- A slide that carries a roller on a cam and is pushed inward by a coil spring. Two work opposite each other in a switch.
- Distances are from the roller's centre along the line of travel; the cam's axis is 13.5 mm inward at rest.
- Roller: 8 mm in diameter, 6 mm wide, on a loose pin 2.5 × 14 mm. The cam always presses it outward.
- Spring: 16 mm outside, 11.2 mm inside, bearing 4 mm outward. Force 200 to 345 N; stroke 4.3 mm.
- Channel: 21.6 mm wide, 16.6 mm deep, moulded plastic. At full stroke 13.1 mm is free outward.
- A 9 mm wide arm turns about the cam's axis and stops at 50° to the line of travel, on either side. It must pass the inner end.
- Greased, close to 690 V parts, so it should resist flame.
- 60,000 a year, placed by hand.

The load is modest and the part slides on plastic, so I mould it in flame-retardant PA6 with 30% glass.

The body is 21 × 16.3 mm, free in the channel, and extends 12.5 mm outward, so it doesn't bottom at full stroke. Two side walls of about 2 mm flank the spring and guide the slide.

Since the cam always presses the roller outward, the pin needs no closed hole. It drops into an open seat from the inner end. The seat holds it on about 3.8 mm at each side of the roller: 345/(2 × 3.8 × 2.5) = 18 MPa.

The roller's pocket, 8.6 × 6.4 mm, runs right through. Its diagonal of 10.7 mm lies within the spring's 11.2 mm bore, so the spring still has a full seat.

The inner end is bevelled parallel to the stopped arm and clears it by about 0.4 mm. All pockets open along the travel, or at the sides, and the tool parts at the widest section.

The part in build123d (millimetres):

```python
"""Follower."""

from math import radians, tan
from build123d import *

THROW = 80
DRAFT = 0.5
WIDTH = 150
RIM = 3
BRACKET_X = WIDTH / 2 - RIM
MECH_X = 55.4
MECH_L = BRACKET_X - MECH_X
ROLLER_D, ROLLER_T, AXLE_D, AXLE_L = 8, 6, 2.5, 14
FOLLOWER_W, FOLLOWER_L, FOLLOWER_NOSE, FOLLOWER_HIP = 21, 12.5, 1.5, 1.7  # from the roller's axle
SPRING_D = 16


def span(x0, y0, x1, y1):
    """The corners of a rectangle."""
    return (x0, y0), (x1, y0), (x1, y1), (x0, y1)


def profile(corners):
    """A face through corners (x, y) or (x, y, radius), counter-clockwise."""
    with BuildSketch() as face:
        Polygon(*[c[:2] for c in corners], align=None)
        for x, y, radius in (c for c in corners if len(c) == 3):
            fillet(face.vertices().sort_by_distance((x, y, 0))[0], radius)
    return face.sketch


def steel(sketch, mouth, floor, draft=DRAFT, radius=0):
    """The room that a drafted mould core leaves, from its mouth down to its floor."""
    with BuildPart() as core:
        extrude(sketch, amount=mouth - floor, taper=draft)
        if radius:
            fillet(core.edges().group_by(Axis.Z)[-1], radius)
    return core.part.mirror(Plane.XY.offset(mouth / 2))


gap, width, bevel = SPRING_D / 2 + 0.4, MECH_L - 0.3, FOLLOWER_HIP + FOLLOWER_NOSE
with BuildPart() as follower:
    with BuildSketch(Plane.XY.offset(FOLLOWER_HIP)):
        Rectangle(FOLLOWER_W, width)
    extrude(amount=FOLLOWER_L - FOLLOWER_HIP, taper=DRAFT)
    with BuildSketch(Plane.XY.offset(FOLLOWER_HIP)):  # the nose is bevelled to clear the driver's arm
        Rectangle(FOLLOWER_W, width)
    with BuildSketch(Plane.XY.offset(-FOLLOWER_NOSE)):
        Rectangle(FOLLOWER_W - 2 * bevel / tan(radians(THROW / 2)), width - 0.1)
    loft()
    add(steel(profile(span(-gap, -MECH_L, gap, MECH_L)), FOLLOWER_L, ROLLER_D / 2, radius=0.3), mode=Mode.SUBTRACT)
    with BuildSketch(Plane.XY.offset(FOLLOWER_HIP)):
        RectangleRounded(ROLLER_D + 0.6, ROLLER_T + 0.4, 0.3)
    extrude(amount=ROLLER_D, both=True, taper=-DRAFT, mode=Mode.SUBTRACT)
    with BuildSketch(Plane.XZ):  # the cam keeps the axle in this open seat
        SlotCenterPoint((0, -FOLLOWER_NOSE), (0, 0), AXLE_D)
    extrude(amount=AXLE_L / 2 + 0.05, both=True, mode=Mode.SUBTRACT)

result = follower.part
```
